- Job: lets a small gripper stand over a slot in a plate and be clamped there at any angle.
- Gripper: flat shoulder 23 × 10 mm with a 10 mm shank in its middle, pulled down by a nut with 3 kN.
- Plate: 4 mm aluminium. The slot is 12.5 mm wide in one plate and 15.5 in another, its front edges rounded to 1 mm.
- In the 12.5 mm slot, this part also guides the gripper along. In the wider one, a washer centres the shank from behind and dips 1.3 mm into the slot.
- Room across the slot: a neighbour's edge lies 11.75 mm from the shank's axis.
- Workshop air with some oil and moisture.
- 2,400 a year.

Turned along the slot, a shoulder 10 mm wide would fall into a 12.5 mm gap. The bridge lies across the slot with the shoulder's own 23 × 10 mm outline, and has a 16 mm round seat in the middle that carries the shoulder when it is turned. It ends 11.5 mm from the axis, just clear of the neighbour.

The clamp bends it hard. Beside the 10.2 mm hole the section is two strips of about 2.5 × 4.5 mm, or 17 mm³. In the wide slot each half carries 1,500 N on an arm of 6.25 mm, which gives 550 MPa; in the narrow one it is 420. Hence 42CrMo4, which in the tempered state yields above that. Stainless 303 would bend. The steel is zinc-plated, as it would rust in moist air.

The flange is 2 mm thick. Below it an oblong pilot, 12.2 × 15.2 mm, stands 2.5 mm into the slot as the guide. With the washer's 1.3 mm that makes 3.8 mm in a 4 mm plate. The narrow slot keeps the pilot from turning; the wide one doesn't. Turned along the wide slot, the 16 mm seat would sink between the rounded edges, which are 17.5 mm apart at the face, so the bridge must be held across the slot while the nut is tightened. The outline is milled.

The part in build123d (millimetres):

```python
"""Slot bridge."""

from build123d import *

SHORT_SLOT = 12.5
TALL_SLOT = 15.5
BREAK = 0.3
SLOT_PLAY = 0.3
PILOT_W, PILOT_L = SHORT_SLOT - SLOT_PLAY, TALL_SLOT - SLOT_PLAY
SHANK_HOLE = 10.2
BRIDGE = dict(thick=2, pilot=2.5, bore=SHANK_HOLE)  # lies across the slot under a gripper's shoulder, and seats it at any turn
BRIDGE_SEAT_D, BRIDGE_BLEND, BRIDGE_CORNER = 16, 3, 0.5
BODY_W = 23
BODY_T = 10


def pilot_outline():
    with BuildSketch(mode=Mode.PRIVATE) as sketch:
        SlotOverall(PILOT_L, PILOT_W, rotation=90)
    return sketch.sketch


def bridge_outline():
    """The gripper's shoulder, with a round seat in its middle."""
    with BuildSketch(mode=Mode.PRIVATE) as sketch:
        RectangleRounded(BODY_W, BODY_T, BRIDGE_CORNER)
        Circle(BRIDGE_SEAT_D / 2)
        fillet([v for v in sketch.vertices() if abs(abs(v.Y) - BODY_T / 2) < 0.01 and abs(v.X) < BRIDGE_SEAT_D / 2], BRIDGE_BLEND)
    return sketch.sketch


def slot_piece(outline, thick, pilot, bore, **_):
    """The face that bears on the plate is z = 0; the pilot stands in the slot."""
    with BuildPart() as part:
        extrude(outline, amount=-thick)
        extrude(pilot_outline(), amount=pilot)
        chamfer(part.faces().sort_by(Axis.Z)[-1].edges(), BREAK)
        Hole(bore / 2)
    return part.part


result = slot_piece(bridge_outline(), **BRIDGE)
```
